- Purpose: join a sweeper's disc brush to its gearmotor, so that the brush comes off by hand.
- Datum: the brush disc's top face, on the shaft's axis; heights count upwards.
- Shaft: 15 mm, from 0.5 to 25 mm, then a 20 mm shoulder. A 5 mm key stands out to 9.5 mm from the axis, from 3 to 22 mm.
- An M6 screw in the shaft's end, with an 18 mm washer, holds the hub from below, inside the disc's 20 mm bore.
- Three hand knobs with M8 studs come up through the disc on a 40 mm radius, 120° apart, and reach 10 mm above the datum.
- Screw heads hang down to 26 mm above the datum, from 46 mm radius outwards.
- Torque: 8 N m, 16 N m at peak.
- Wet grit; 400 a year.

The hub is round, so it is turned from bar. The keyway is broached, and three M8 holes are tapped in the flange. Aluminium 6061-T6 needs no coating against the wet, and keeps the hub near 0.27 kg on an arm that has to be lifted.

The flange is 100 mm across, which leaves 6 mm outside the M8 holes, and gives the disc a broad seat. It is 12 mm thick, so the studs' 10 mm are all in thread and don't come out on top.

A 32 mm boss carries the bore up to the shaft's shoulder at 25 mm. The screw below clamps the hub against that shoulder. At 16 N m the key presses with 16/0.0075 = 2.1 kN on 19 × 2 mm, or 56 MPa, well inside the alloy's strength. Above the keyway 6.2 mm of wall remain.

The part in OpenSCAD (millimetres):

```openscad
// Brush hub. The disc's top face, from which the brief counts heights, lies at z = 135.

$fn = 96;
eps = 0.01;

DISC_TOP = 135;
DISC_BOLTS = [for (k = [0:2]) 60 + 120 * k];
DISC_BOLT_RADIUS = 40;
DISC_BOLT_HOLE = 8;
HUB_FLANGE = 12;
HUB_TOP = 160;
FLANGE_D = 100;
NECK_D = 32;
BORE_D = 15;
KEYWAY_WIDTH = 5;
KEYWAY_REACH = 9.8;
edge = 0.5;

// A turned body about z, with a chamfer on each edge that stands out.
module turned() {
    flange_top = DISC_TOP + HUB_FLANGE;
    rotate_extrude($fn = 192)
        polygon([
            [BORE_D / 2 + edge, DISC_TOP],
            [FLANGE_D / 2 - edge, DISC_TOP],
            [FLANGE_D / 2, DISC_TOP + edge],
            [FLANGE_D / 2, flange_top - edge],
            [FLANGE_D / 2 - edge, flange_top],
            [NECK_D / 2, flange_top],
            [NECK_D / 2, HUB_TOP - edge],
            [NECK_D / 2 - edge, HUB_TOP],
            [BORE_D / 2 + edge, HUB_TOP],
            [BORE_D / 2, HUB_TOP - edge],
            [BORE_D / 2, DISC_TOP + edge]
        ]);
}

module keyway() {
    translate([0, -KEYWAY_WIDTH / 2, DISC_TOP - eps])
        cube([KEYWAY_REACH, KEYWAY_WIDTH, HUB_TOP - DISC_TOP + 2 * eps]);
}

module bolt_holes() {
    for (a = DISC_BOLTS)
        rotate([0, 0, a])
            translate([DISC_BOLT_RADIUS, 0, DISC_TOP - eps])
                cylinder(d = DISC_BOLT_HOLE, h = HUB_FLANGE + 2 * eps);
}

difference() {
    turned();
    keyway();
    bolt_holes();
}
```
